A camera gimbal hangs from two rails at the nose of a drone, on two hangers, one behind the other. Datum: the middle of the hanger's underside; x sideways, z up; mm.

- Rails: carbon tubes, 10 across, at x = ±33, z = 31.5, running fore and aft. The gimbal slides on from their front ends and is then locked.
- The gimbal's plate hangs on two posts that end against the underside at x = ±14, each with an M3 stud 6 long.
- A sprung plate moves close beneath, so nothing may go below z = 0.
- Each hanger carries up to 8 N in a heavy landing; allow 5 N on one side.
- It must not creep along the rails from vibration.
- 100 a year; 60 °C in a parked van.

The outline is flat and the loads lie in its plane, so it is printed lying down, solid, in PETG. Hooks and arms then bend along the layers.

From a 6 mm high bar two arms lean out to the rails. Each ends in a hook about 4 mm thick and 10 mm wide. The hook's mouth faces outward and is 8 mm wide, less than the rail, so the gimbal cannot drop off.

A slit runs from the seat down each arm and makes it a fork. A sunk M2.5 screw across the fork draws the hook tight, so it slides freely first and grips afterward. The inner tine is about 4.5 mm thick at the slit's end: 5 N × 15 mm / 34 mm³ gives 2 MPa from the landing.

The screw bends the tines harder, so it is tightened to 0.04 N m and no more. It then pulls with 0.04 N m / (0.2 × 2.5 mm) = 80 N, 13.5 mm from the slit's end, while the rail props the tines at 22 mm. That leaves about 290 N mm at the slit's end: 9 MPa in the inner tine and 13 MPa in the outer, which is about 3.7 mm thick. The 0.35 N m usual for a steel M2.5 screw would give some 110 MPa and break the fork, as PETG bears about 45.

So light a pull doesn't keep the screw from shaking loose, so it takes a thread lock made for plastics; the usual anaerobic kind cracks PETG.

The 45 MPa holds for a short load on cool plastic. At 60 °C the fork slowly gives way to the screw's steady pull, and its grip on the rail fades. After a hot day in the van, pull the hangers forward by hand before flying; if they shift, tighten the screws to 0.04 N m again, with fresh thread lock.

Threaded inserts in 7 mm deep bores take the studs.

The part in FreeCAD (millimetres):

```python
"""Hanger. Origin in the middle of its sole. Each forked arm ends in a hook that opens outward; a screw across the fork clamps it on the rail."""

import FreeCAD as App
import Part
from FreeCAD import Vector

M25_CLEAR = 2.9
M25_SUNK = 4.9  # round a sunk head
INSERT_D, SMALL_INSERT_D = 4, 3.5  # M3, M2.5
TUBE_BORE = 10.1
RAIL_X = 33
RAIL_Z = 200
LEAD_IN = 0.6
DAMPER_Z = 152
DAMPER_T = 1.5
HANGER_T = 10
HANGER_POST_X = 14
HANGER_POST_H = 15
HOOK_R = 9
HOOK_MOUTH = 8
HOOK_TURN, HOOK_LEAN = 80, 35  # of a hook's mouth and of its arm, from upright
HOOK_FORK = [(-2.3, -3), (-0.8, -22), (0.2, -22), (1, -3)]  # the slit of an arm: across it and along it, from the rail
HOOK_SCREW, HOOK_HEAD, HOOK_INSERT = 8.5, -4.7, 5.5  # the screw that draws it shut: down the arm, then across it
HANGER_Z = DAMPER_Z + DAMPER_T + HANGER_POST_H
X, Y, Z = Vector(1, 0, 0), Vector(0, 1, 0), Vector(0, 0, 1)


def plate(points):
    """Extrudes an outline in XY to the hanger's thickness, centred on z = 0."""
    corners = [Vector(x, y, -HANGER_T / 2) for x, y in points]
    return Part.Face(Part.makePolygon(corners + corners[:1])).extrude(Vector(0, 0, HANGER_T))


def lead_in(bore, x, y):
    """Cutters that chamfer both mouths of a tube seat that runs along z."""
    wide, narrow = bore / 2 + LEAD_IN, bore / 2 - LEAD_IN
    return [
        Part.makeCone(wide, narrow, 2 * LEAD_IN, Vector(x, y, -HANGER_T / 2)),
        Part.makeCone(narrow, wide, 2 * LEAD_IN, Vector(x, y, HANGER_T / 2 - 2 * LEAD_IN)),
    ]


HOOK_Z = RAIL_Z - HANGER_Z
HOOK = App.Placement(Vector(RAIL_X, 0, HOOK_Z), App.Rotation(Y, HOOK_LEAN))  # z runs up the arm, and x outward across it
HOOK_SEAT = HOOK * App.Placement(Vector(HOOK_HEAD, 0, -HOOK_SCREW), App.Rotation(Y, -90))
HOOK_NUT = HOOK * App.Placement(Vector(HOOK_INSERT, 0, -HOOK_SCREW), App.Rotation(Y, 90))

# One arm, drawn lying in XY and then stood up
rail = Vector(RAIL_X, HOOK_Z, 0)
base = Vector(RAIL_X, HOOK_Z, -HANGER_T / 2)
arm = plate([(0, 0), (19, 0), (24, 12), (RAIL_X + 2, HOOK_Z - 8), (RAIL_X - 7, HOOK_Z + 5.5), (12, 8), (9, 6), (0, 6)])
arm = arm.fuse(Part.makeCylinder(HOOK_R, HANGER_T, base)).removeSplitter()

bore = Part.makeCylinder(TUBE_BORE / 2, HANGER_T, base)
mouth = Part.makeBox(2 * HOOK_R, HOOK_MOUTH, HANGER_T, Vector(0, -HOOK_MOUTH / 2, -HANGER_T / 2))
mouth = mouth.transformed(App.Placement(rail, App.Rotation(Z, 90 - HOOK_TURN)).toMatrix())
fork = plate(HOOK_FORK).transformed(App.Placement(rail, App.Rotation(Z, -HOOK_LEAN)).toMatrix())
for cutter in [bore, mouth, fork] + lead_in(TUBE_BORE, RAIL_X, HOOK_Z):
    arm = arm.cut(cutter)
arm = arm.rotated(Vector(0, 0, 0), X, 90)

clear_length = HOOK_INSERT - HOOK_HEAD
screw = Part.makeCylinder(M25_CLEAR / 2, clear_length, Vector(0, 0, -clear_length))
head = Part.makeCylinder(M25_SUNK / 2, 4)
nut = Part.makeCylinder(SMALL_INSERT_D / 2, 8, Vector(0, 0, -4))
arm = arm.cut(screw.transformed(HOOK_SEAT.toMatrix()))
arm = arm.cut(head.transformed(HOOK_SEAT.toMatrix()))
arm = arm.cut(nut.transformed(HOOK_NUT.toMatrix()))
arm = arm.cut(Part.makeCylinder(INSERT_D / 2, 7, Vector(HANGER_POST_X, 0, 0)))  # insert of the post

hanger = arm.fuse(arm.mirror(Vector(0, 0, 0), X)).removeSplitter()

result = hanger
Part.show(result)
```
